On the plain 24 mm shaft of a servo motor, a coupling is held by tapered rings that are pushed together in its bore, and this ring does the pushing. The coupling's rear face has a 28 mm bore with the tapered rings starting 4.4 mm inside it, and four M6 screws, evenly spaced at 19.5 mm radius, come through from the coupling's far side at 10 N m each, with their ends 12 mm behind that face. The next fixed part of the motor is 23 mm behind the face; the joint has to carry 85 N m in both directions, and 3,000 are needed a year.

The four screws pull with about 10 / (0.2 × 0.006) = 8.3 kN each, 33 kN in all, and every newton should reach the tapered rings. So the ring has a nose 7.4 mm long that enters the bore by 4.4 mm, and a 3 mm gap stays open between its flange and the coupling.

The nose is 27.9 mm outside with a 24.1 mm bore, which clears both neighbours. Its section of 155 mm² bears 215 MPa. At the chamfered tip it is about 300 MPa, close to the yield of C45, so the screws are tightened to 10 N m and no more.

The flange is 50 mm across and 9 mm thick. That gives the M6 threads one and a half diameters, and the screws end flush with its back. All of it is round apart from four tapped holes, so it is turned from C45 bar.

The part in FreeCAD (millimetres):

```python
"""Pressure ring: z = 0 on its back, 12 mm behind the coupling's rear face, with Z toward the coupling.

RING_X, COUPLING_X and CONE_X are places along the shaft, from the motor's mounting face.
"""

import FreeCAD as App
import Part
from FreeCAD import Vector
from math import cos, radians, sin

LEAD = 0.5  # lead-in chamfer
SHAFT_END_D = 24
COUPLING_D = 50
RING_X = 7.5
RING_T = 9
COUPLING_X = 19.5
COUPLING_SCREW_R = 19.5
CONE_D = 28
CONE_L = 6.3
CONE_PAIRS = 2
CONE_SEAT = 17
CONE_X = COUPLING_X + CONE_SEAT - CONE_PAIRS * CONE_L


def polar(r, angle):
    return r * cos(radians(angle)), r * sin(radians(angle))


def bolt_circle(r, count, start=0):
    return [polar(r, start + 360 * k / count) for k in range(count)]


def profile(points):
    """Half the section of a round piece."""
    corners = [Vector(x, 0, z) for x, z in points]
    return Part.Face(Part.makePolygon(corners + corners[:1]))


def stepped(steps, start):
    """The outline of a stepped shaft, each outer corner with its lead-in."""
    points = []
    for k, (d, end) in enumerate(steps):
        before, after = steps[k - 1][0] if k else 0, steps[k + 1][0] if k + 1 < len(steps) else 0
        points += [(d / 2 - LEAD, start), (d / 2, start - LEAD)] if d - before > 2 * LEAD else [(d / 2, start)]
        points += [(d / 2, end + LEAD), (d / 2 - LEAD, end)] if d - after > 2 * LEAD else [(d / 2, end)]
        start = end
    return points


COUPLING_SCREWS = bolt_circle(COUPLING_SCREW_R, 4, 45)
RING_NOSE = CONE_X - RING_X
RING_STEPS = [(CONE_D - 0.1, RING_T), (COUPLING_D, 0)]
RING_BORE = SHAFT_END_D + 0.1

r = RING_BORE / 2
section = profile([(r, RING_NOSE), *stepped(RING_STEPS, RING_NOSE), (r + LEAD, 0), (r, LEAD)])
pressure_ring = section.revolve(Vector(0, 0, 0), Vector(0, 0, 1), 360)
for x, y in COUPLING_SCREWS:
    pressure_ring = pressure_ring.cut(Part.makeCylinder(6 / 2, RING_T + 1, Vector(x, y, -0.5)))

result = pressure_ring
Part.show(result)
```
